- Carries the main shafts of a hand-cranked, table-edge fruit peeler; 4,000 a year.
- Datum: the knife's sweep axis is z (x = y = 0).
- Along x at y = 0: 8 mm handle shaft at z = 60.5, thrust faces at x = 63 and 104.5; 6 mm fork shaft at z = 124, faces at x = 66.5 and 104.5.
- On z: 11 mm hole for a pressed sleeve; cam of 36 mm radius on a face at z = 23, M4 screw at x = 14.5; 33.5 mm pinion turning below z = 13.5.
- Wheel stud: 6 mm hole, 13 deep, up from z = 13.5 at x = 61.
- Clamp bracket: face at y = -8, M5 screws at x = 78.5 and 89.5, z = 34.
- On a 120 mm turntable above z = 41, a knife arm sweeps from z = 71 to 116, out to 85 mm near z = 100.
- Load: 100 N along the fork shaft.
- Juice and damp cloths; always in view.

One grey iron sand casting holds all the fixed axes, so each shaft's two bores can be reamed in line. The arm has to pass through, so the frame is a C: the lower yoke stops at z = 70, the upper starts at 118, and one upright joins them. A 4 mm web stiffens the bay behind, its scalloped edge kept outside the arm's path.

The parting lies in the web. The walls rise from it to one side with 1.5° of draft, and a small boss to the other, so no core is needed. Thrust faces are 22 mm spot faces, 1.5 mm deep, and the seat over the pinion is 36 mm across, wider than its teeth.

The upright is weakest at the handle shaft's bore, where about 11 x 6 mm is left. Taken alone, it sees 100 N × 63.5 mm / 66 mm³ = 96 MPa, about half of what grey iron bears. Enamel covers the rest; the bores are masked.

The model, in FreeCAD:

```python
"""Frame."""

import math

import FreeCAD as App
import Part
from FreeCAD import Vector

DRAFT = 1.5
STOCK = 1.5  # on cast faces that are machined
SPOT = 1.5  # depth of a spot face
DRIVE_Z, FORK_Z, STUD_X = 60.5, 124, 61
DRIVE_D = 8
FORK_D = 6
STUD_SEAT_D = 6
STUD_SEAT_L = 11
FRONT_Y, PARTING_Y, WEB_T = -8, 7.5, 4
UPRIGHT_X, OUTER_X, TOP_Z, BAR_T = 98, 104.5, 137, 6.5
DRIVE_LEG_X, FORK_LEG_X, LEG_T = 63, 66.5, 5
SILL_Z, POST_X, PAD_Z = 53, (53, 73), 27
BEAM_Z, CAM_Z = 13.5, 23  # underside and top of the beam below the turntable
THRUST_D, SEAT_D, PAD_D, PAD_CENTRE_Z = 22, 36, 40, 37  # spot faces; the sleeve's seat is wider than the lower pinion
WEB_SCALLOPS = [((69, 122), -1), ((80.5, 118), -0.5), ((90, 106), 1.3), ((87.5, 95.5), 2.4), ((86, 80.5), 0.8), ((76, 75.5), 1.5), ((66, 64), 0)]  # cusp, depth
WEB_BOSS, PIP, PIP_D = (76, 66.5), (102, 132), 3
CLAMP_X = 84
CLAMP_W = 24
BOLTS = [(CLAMP_X + side * 5.5, 34) for side in (-1, 1)]  # x, z of two ISO 4762 M5 screws
BOLT_HOLE_D = 5.5
BOLT_SEAT_D = 10
BOLT_Y = PARTING_Y + WEB_T / 2 - SPOT
TABLE_Z = 45.5
SLEEVE_SEAT_D = 11
SCREW_D = 4
CAM_D = 41
CAM_SCREW_X = 14.5

X, Y, Z = Vector(1, 0, 0), Vector(0, 1, 0), Vector(0, 0, 1)


def web_plate():
    def at(x, z):
        return Vector(x, PARTING_Y - WEB_T / 2, z)

    def arc(a, mid, b):
        return Part.Arc(at(*a), at(*mid), at(*b)).toShape()

    def lines(*points):
        return Part.makePolygon([at(*p) for p in points]).Edges

    edges = []
    for (a, depth), (b, _) in zip(WEB_SCALLOPS, WEB_SCALLOPS[1:]):
        dx, dz = b[0] - a[0], b[1] - a[1]
        k = depth / math.hypot(dx, dz)
        edges.append(arc(a, ((a[0] + b[0]) / 2 - k * dz, (a[1] + b[1]) / 2 + k * dx), b))
    edges += lines(WEB_SCALLOPS[-1][0], (66, 58), (78, 64.5), (85.5, 65))
    edges.append(arc((85.5, 65), (89, 75.5), (100, 78)))
    edges += lines((100, 78), (100, 114))
    edges.append(arc((100, 114), (92, 114.5), (86, 120)))
    edges += lines((86, 120), (77, 126), (73, 133), (69, 133), WEB_SCALLOPS[0][0])
    return Part.Face(Part.Wire(edges)).extrude(Y * WEB_T)


def frame_casting():
    """Flat-backed: the web lies in the parting, and the walls rise from it."""
    drive_x, fork_x, outer_x, pad_x = DRIVE_LEG_X - SPOT, FORK_LEG_X - SPOT, OUTER_X + SPOT, CLAMP_X + CLAMP_W / 2
    drive_top, fork_foot, beam = DRIVE_Z + 9.5, FORK_Z - 6, BEAM_Z - STOCK
    walls = [(outer_x, TOP_Z), (fork_x, TOP_Z), (fork_x, fork_foot), (FORK_LEG_X + LEG_T, fork_foot), (FORK_LEG_X + LEG_T, TOP_Z - BAR_T),
             (UPRIGHT_X, TOP_Z - BAR_T), (UPRIGHT_X, SILL_Z), (DRIVE_LEG_X + LEG_T, SILL_Z), (DRIVE_LEG_X + LEG_T, drive_top), (drive_x, drive_top),
             (drive_x, TABLE_Z - 2), (POST_X[0], TABLE_Z - 10), (POST_X[0], CAM_Z - 0.5), (23, CAM_Z - 0.5), (19, CAM_Z + 2), (-11, CAM_Z + 2),
             (-11, beam), (10, beam), (13, BEAM_Z + 1), (POST_X[0] - 3, BEAM_Z + 1), (POST_X[0], beam), (POST_X[1] - 3, beam), (POST_X[1], PAD_Z),
             (pad_x, PAD_Z), (pad_x + 1, SILL_Z - 12), (outer_x, SILL_Z - 8)]
    height = PARTING_Y - FRONT_Y + SPOT
    slope = math.tan(math.radians(DRAFT))

    # the draft keeps the inner corners sharp
    foot = Part.makePolygon([Vector(x, PARTING_Y, z) for x, z in walls + walls[:1]])
    crest = foot.makeOffset2D(-height * slope, 2).Wires[0].translated(Vector(0, -height, 0))
    frame = Part.makeLoft([foot, crest], True, True)

    fork_end = Vector(FORK_LEG_X + 2, FRONT_Y - SPOT, fork_foot)
    drive_end = Vector(DRIVE_LEG_X + 2, FRONT_Y - SPOT, drive_top)
    front = min(frame.Faces, key=lambda f: f.CenterOfMass.y)
    ends = [min(front.Edges, key=lambda e: e.CenterOfMass.distanceToPoint(p)) for p in (fork_end, drive_end)]
    frame = frame.makeFillet(8, ends)
    frame = frame.makeFillet(1.8, [e for e in frame.Edges if e.CenterOfMass.y < PARTING_Y - 1])
    back = max(frame.Faces, key=lambda f: f.CenterOfMass.y)
    frame = frame.fuse(back.extrude(Y * (WEB_T / 2)))

    boss = Part.makeCone(3.5, 3.5 - 10 * slope, 10, Vector(WEB_BOSS[0], PARTING_Y, WEB_BOSS[1]), Y)
    boss = boss.makeFillet(2.5, [max(boss.Edges, key=lambda e: e.CenterOfMass.y)])
    pip = Part.makeSphere(PIP_D / 2 + 0.3, Vector(PIP[0], FRONT_Y - SPOT + 1, PIP[1]))
    return frame.fuse(web_plate()).fuse(boss).fuse(pip).removeSplitter()


spots = [(Vector(x, 0, z), THRUST_D, way) for z, leg in ((DRIVE_Z, DRIVE_LEG_X), (FORK_Z, FORK_LEG_X)) for x, way in ((leg, -X), (OUTER_X, X))]
spots += [(Vector(x, 0, BEAM_Z), SEAT_D, -Z) for x in (0, STUD_X)]
spots += [(Vector(0, 0, CAM_Z), CAM_D + 8, Z), (Vector(CLAMP_X, FRONT_Y, PAD_CENTRE_Z), PAD_D, -Y)]

frame = frame_casting()
for centre, d, way in spots:
    frame = frame.cut(Part.makeCylinder(d / 2, 3, centre, way))
for z, d in ((DRIVE_Z, DRIVE_D), (FORK_Z, FORK_D)):
    frame = frame.cut(Part.makeCylinder(d / 2, OUTER_X, Vector(0, 0, z), X))
for x, d in ((0, SLEEVE_SEAT_D), (CAM_SCREW_X, SCREW_D)):
    frame = frame.cut(Part.makeCylinder(d / 2, CAM_Z, Vector(x, 0, 0)))
frame = frame.cut(Part.makeCylinder(STUD_SEAT_D / 2, STUD_SEAT_L + 2, Vector(STUD_X, 0, BEAM_Z)))
for x, z in BOLTS:
    frame = frame.cut(Part.makeCylinder(BOLT_HOLE_D / 2, PARTING_Y - FRONT_Y + WEB_T, Vector(x, FRONT_Y - SPOT, z), Y))
    frame = frame.cut(Part.makeCylinder(BOLT_SEAT_D / 2, SPOT, Vector(x, BOLT_Y, z), Y))

result = frame.removeSplitter()
Part.show(result)
```
